Sheets of this kind make up the 80 mm stator stack of a 4 Nm servomotor with ten poles, 3,000 rpm and a 47 mm rotor; the stack is also the motor's outer skin and must shed its heat. Each of twelve teeth carries a coil of 44 turns of 0.8 mm wire, M5 tie screws pass at (-40, 25) from the axis and each quarter turn, 4 mm pins grip at (-40, -25) and (25, -40), and an insulator's three 1.6 mm pegs enter 39.8 mm out, at 0 and 90 degrees either way. The outline stays within the flange's 90 mm square and lets M6 bolts with 10 mm heads pass 35.4 mm from the axis both ways; 600 stacks a year are needed, and the shop's press makes one piece a stroke.

Five pole pairs at 50 turns a second put 250 Hz through the steel, so the sheet is 0.35 mm M270-35A; eddy loss grows with the square of thickness. That takes 228 sheets a stack, nearly 137,000 a year, which pays for a progressive die.

The outline is 89 mm square, because every millimetre adds yoke or copper. The corners are cut back to 29 mm from the axis for the bolts, and about 4.2 mm of yoke remains behind the slots there.

The bore is 48 mm, for an air gap of 0.5. Teeth are 6.4 mm wide. The winding room in each slot, about 124 mm², holds two coil sides with 2 x 44 x 0.5 = 44 mm² of copper, and its mouth is 2.6 mm wide.

Eight grooves in the edge, 4.2 wide and 1.2 deep, take weld seams below the surface. The peg holes are only 1.8 mm and lie far out, where they don't choke the teeth's roots.

The model, in CadQuery:

```python
"""Stator lamination. The stack is the motor's skin: its edge carries the reliefs and the weld grooves."""

import math
import cadquery as cq

RELIEF, RELIEF_R, RELIEF_EDGE_R = 29, 6, 1  # corner reliefs for the mounting bolts
TIE_X = -40
TIE_Y = 25
TIE_HOLE_D = 5.5
DOWEL_D = 4
STATOR_SHEET = 0.35  # thin, for low iron loss at 250 Hz
STACK_W = 89
SEAM_OFFSET, GROOVE_W, GROOVE_DEPTH, GROOVE_R = 20, 4.2, 1.2, 0.3
SLOTS, STATOR_BORE = 12, 48
TOOTH_W, SHOE, SLOT_FLOOR, SLOT_R = 6.4, 26.6, 38, 0.5  # SHOE and SLOT_FLOOR lie along the tooth
SLOT_MOUTH_W, SLOT_MOUTH_END = 2.6, 25.2
HALF_PITCH = 180 / SLOTS
PEG_R = 39.8
PEG_HOLE_D = 1.8


def turned(point, angle):
    """A point of the XY plane, turned about the origin."""
    c, s = math.cos(math.radians(angle)), math.sin(math.radians(angle))
    return (point[0] * c - point[1] * s, point[0] * s + point[1] * c, *point[2:])


def circle_of(radius, count, start=0):
    return [turned((radius, 0), start + 360 * k / count) for k in range(count)]


def rounded(corners):
    """A closed wire from corners (x, y) or (x, y, radius)."""
    face = cq.Face.makeFromWires(cq.Wire.makePolygon([cq.Vector(*c[:2]) for c in corners], close=True))
    for radius in sorted({c[2] for c in corners if len(c) > 2}):
        spots = [cq.Vector(*c[:2]) for c in corners if c[2:] == (radius,)]
        face = face.fillet2D(
            radius, [v for v in face.Vertices() if any((v.Center() - s).Length < 1e-6 for s in spots)]
        )
    return face.outerWire()


QUARTERS = (0, 90, 180, 270)
TIES = [turned((TIE_X, TIE_Y), a) for a in QUARTERS]
DOWELS = [turned((-TIE_X, TIE_Y), a) for a in QUARTERS[2:]]  # a quarter turn apart: rings and shields fit the stack one way only
PEGS = circle_of(PEG_R, 4, -90)[:3]  # three of four: an insulator fits one way only


def relieved_square(width, grooves=False):
    """Corners of the body's section, with its four reliefs and, on the stack, the weld grooves."""
    h, side = width / 2, []
    for y in (-SEAM_OFFSET, SEAM_OFFSET) if grooves else ():
        low, high, floor = y - GROOVE_W / 2, y + GROOVE_W / 2, h - GROOVE_DEPTH
        side += [(h, low, GROOVE_R), (floor, low, GROOVE_R), (floor, high, GROOVE_R), (h, high, GROOVE_R)]
    side += [(h, RELIEF, RELIEF_EDGE_R), (RELIEF, RELIEF, RELIEF_R), (RELIEF, h, RELIEF_EDGE_R)]
    return [turned(p, a) for a in QUARTERS for p in side]


def slot_corners(inner):
    """A slot about the X axis: `inner` is the upper side's way from the mouth to the tooth's flank."""
    floor = turned((SLOT_FLOOR, -TOOTH_W / 2, SLOT_R), HALF_PITCH)
    upper = [(STATOR_BORE / 2 - 1, SLOT_MOUTH_W / 2), *inner, floor]
    return [(p[0], -p[1], *p[2:]) for p in upper] + [(SLOT_FLOOR / math.cos(math.radians(HALF_PITCH)), 0, SLOT_R)] + upper[::-1]


SHOE_CORNER = turned((SHOE, -TOOTH_W / 2, SLOT_R), HALF_PITCH)
STEEL_SLOT = slot_corners([(SLOT_MOUTH_END, SLOT_MOUTH_W / 2, GROOVE_R), SHOE_CORNER])

slot = cq.Workplane("XY").newObject([rounded(STEEL_SLOT)]).toPending().extrude(STATOR_SHEET).val()

result = (
    cq.Workplane("XY")
    .newObject([rounded(relieved_square(STACK_W, grooves=True))])
    .toPending()
    .moveTo(0, 0)
    .circle(STATOR_BORE / 2)
    .pushPoints(TIES)
    .circle(TIE_HOLE_D / 2)
    .pushPoints(DOWELS)
    .circle(DOWEL_D / 2)
    .pushPoints(PEGS)
    .circle(PEG_HOLE_D / 2)
    .extrude(STATOR_SHEET)
    .polarArray(0, HALF_PITCH, 360, SLOTS)
    .eachpoint(lambda loc: slot.moved(loc), combine="cut")
)
```
